Here is a small part that appears on both sides of each knee in a two-legged robot, 800 a year in all.

Start from the outer face of the knee bearing, which is flush with the shin. The tapered roller bearing is 20 x 37 x 12 mm and open. The thigh's cheek is 10 mm outward from that face. A shaft of 16.98 mm runs through everything. Inward, directly behind the bearing, lies a loose sleeve of 24 mm outside and 20.2 mm inside, which something has to centre.

The part fills the gap to the cheek, bears on the bearing's inner ring only, and carries that ring on the shaft. A screw along the axis clamps the stack with up to 15 kN, and each bearing takes about 9 kN radially. The part is already fitted when the shin is slid between the cheeks. Keep dust off the rollers.

All surfaces share one axis, so I turn it from 7075 bar in two chuckings.

A spigot of 20.015 mm is pressed into the inner ring. It is 18 mm long: 12 pass through the bearing, and the last 6 centre the sleeve. Its bore of 17.02 mm sits on the shaft, and the radial load presses there with 9,000 / (17 x 12) = 44 MPa.

The extra 0.02 mm makes room for the press. The spigot's wall is only 1.5 mm, so about 85% of the interference goes into closing the bore. The ring may be 0.012 mm under 20 mm, which makes 0.027 mm of interference and closes the bore by 0.023 mm. A bore of 17 mm would give the shaft 0.02 mm of play, 0.003 mm too little; 17.02 mm gives it 0.04 mm, of which 0.017 mm is left after pressing.

Outside the bearing a 25 mm shoulder touches the inner ring and runs 10 mm out to the cheek. Its section is 263 mm², so the 15 kN clamp gives 57 MPa. At the cheek the chamfers leave only a ring from 18 to 23 mm, 160 mm², which takes 93 MPa; 7075-T6 yields at about 500 MPa.

A thin flange of 42 mm covers the 37 mm bearing. It starts 0.5 mm out from the bearing's face, so it shields the rollers without rubbing on the shin. A 1 mm chamfer on the outer end leads the part between the cheeks.

CAD program (CadQuery, mm):

```python
"""Knee spacer. Its spigot is pressed into the bearing and centres the sleeve; its flange shields the rollers, and its chamfer leads it into the thigh."""

import cadquery as cq

BEARING_PRESS = 0.015
PRESS_ROOM = 0.02  # added to the bore, which the press closes by up to 0.023
LEAD_IN = 0.5
THIGH_SPLIT = 46
KNEE_BEARING_BORE = 20
KNEE_SHAFT, KNEE_SPIGOT = 17, 18
SHIN_OUT = 36

length, d, hole = THIGH_SPLIT - SHIN_OUT, KNEE_BEARING_BORE + BEARING_PRESS, KNEE_SHAFT + PRESS_ROOM

spigot = cq.Workplane("XY").circle(d / 2).extrude(-KNEE_SPIGOT).faces("<Z").edges().chamfer(LEAD_IN)
sleeve = cq.Workplane("XY").circle(25 / 2).extrude(length).faces(">Z").edges().chamfer(1)
flange = cq.Workplane("XY", origin=(0, 0, 0.5)).circle(42 / 2).extrude(1.5).faces(">Z").edges().chamfer(0.5)

result = (
    spigot.union(sleeve)
    .union(flange)
    .faces(">Z")
    .workplane(origin=(0, 0, length))
    .hole(hole)
    .edges(cq.selectors.RadiusNthSelector(0))
    .chamfer(LEAD_IN)
)
```
